Design the part that shields a buoy's water sensors and also carries the mooring's pull from the ballast up to the float. Heights count from its lower end.

- Above and below it fits over hubs of 104 mm diameter, 30 and 25 mm long. The faces it butts against are 355.5 mm apart.
- M6 fasteners pass through it: four at 14 mm height, at 0°, 90°, 180° and 270°; above, at 20° and 200° at 341.5 mm, and at 110° and 290° at 334.5 mm. Each presses with 2 kN through a 28 x 19 mm pad shaped for a 110 mm cylinder.
- Inside hangs a sensor holder of 96 mm diameter. The sensing ends lie 77 to 108 mm up and need fresh water.
- Loads: 480 N of pull and 10 N m of bending.
- It is taken off at each service, under water otherwise.
- Quantity: 100 a year.

A 110 mm pressure pipe of PVC, 3.4 mm thick, already has the outside that the pads fit and does not corrode. It is sawn to 355.5 mm, and only what matters is machined.

Pipe bores vary, so both ends are bored to 104.4 mm over 31 mm. That gives 0.4 mm of play on the hubs, and a 1 mm chamfer helps the pipe on. The wall left there is 2.8 mm; the pads spread each 2 kN to about 4 MPa.

Eight ports, 76 x 30 mm, are milled from four sides in two rows. The lower row spans 46 to 122 mm, right across the sensing ends; the upper one lets water circulate round the bodies. About 64% of the ring remains beside the ports, some 720 mm², so 480 N gives 0.67 MPa, and bending adds about 0.5 MPa. A bridge of 14 mm separates the rows.

CAD program (CadQuery, mm):

```python
"""Guard tube. Butts on the keel flange and on the ballast, which sets the level of its screw holes."""

import cadquery as cq

HEIGHT = 1570
MAST_TIP = 815
DECK = HEIGHT - MAST_TIP
SIDES = (0, 90, 180, 270)
BOTTOM_Z = -254  # seat of the keel flange
LEAD_IN = 1
GUARD_D, GUARD_WALL, GUARD_BORED = 110, 3.4, 104.4  # 110 mm pressure pipe, bored at both ends
HUB_L = 30
GUARD_BOLTS = ((20, 14), (110, 21))
GUARD_SCREW_AT = 14
FLANGE_T = 10
PORT_W, PORT_L, PORT_Z = 30, 76, (-445, -535)
FOOT_T = 15
WIRE = 8  # DIN 763 link and D shackle
LINK_IN = 52
BOW_IN = 32
PITCH_Z = LINK_IN + 1.5 * WIRE - DECK
PIN_Z = PITCH_Z + BOW_IN
JOURNAL_Z = 20
END_FLOAT = 0.5
BUSH_T = 4
BALLAST_Z = PIN_Z + JOURNAL_Z + END_FLOAT + BUSH_T
GUARD_TOP, GUARD_BOTTOM = BOTTOM_Z - FLANGE_T, BALLAST_Z + FOOT_T
CLEAR = {2.9: 3.2, 4: 4.5, 5: 5.5, 6: 6.6}


def tube(d, wall, length):
    return cq.Workplane("XY").circle(d / 2).circle(d / 2 - wall).extrude(length)


def bolt_ends(top):
    """(angle, level) of the guard's bolts: the heads' sides, then the nuts'. top is the level of the flange's underside."""
    return [(heading + side, top - down) for side in (0, 180) for heading, down in GUARD_BOLTS]


def guard_holes():
    """(angle, level) of the holes for the bolts above and the screws below."""
    return bolt_ends(GUARD_TOP - GUARD_BOTTOM) + [(a, GUARD_SCREW_AT) for a in SIDES]


length = GUARD_TOP - GUARD_BOTTOM
guard = (
    tube(GUARD_D, GUARD_WALL, length)
    .faces(">Z").workplane().hole(GUARD_BORED, HUB_L + 1)
    .faces("<Z").workplane().hole(GUARD_BORED, HUB_L + 1)
    .faces("<Z or >Z").edges(cq.selectors.RadiusNthSelector(0)).chamfer(LEAD_IN)
)

for plane in ("XZ", "YZ"):
    ports = (
        cq.Workplane(plane)
        .pushPoints([(0, z - GUARD_BOTTOM) for z in PORT_Z])
        .slot2D(PORT_L, PORT_W, 90)
        .extrude(GUARD_D, both=True)
    )
    guard = guard.cut(ports)

for angle, z in guard_holes():
    hole = (
        cq.Workplane("YZ", origin=(GUARD_D / 2, 0, z))
        .circle(CLEAR[6] / 2)
        .extrude(2 * GUARD_WALL, both=True)
        .rotate((0, 0, 0), (0, 0, 1), angle)
    )
    guard = guard.cut(hole)

result = guard
```
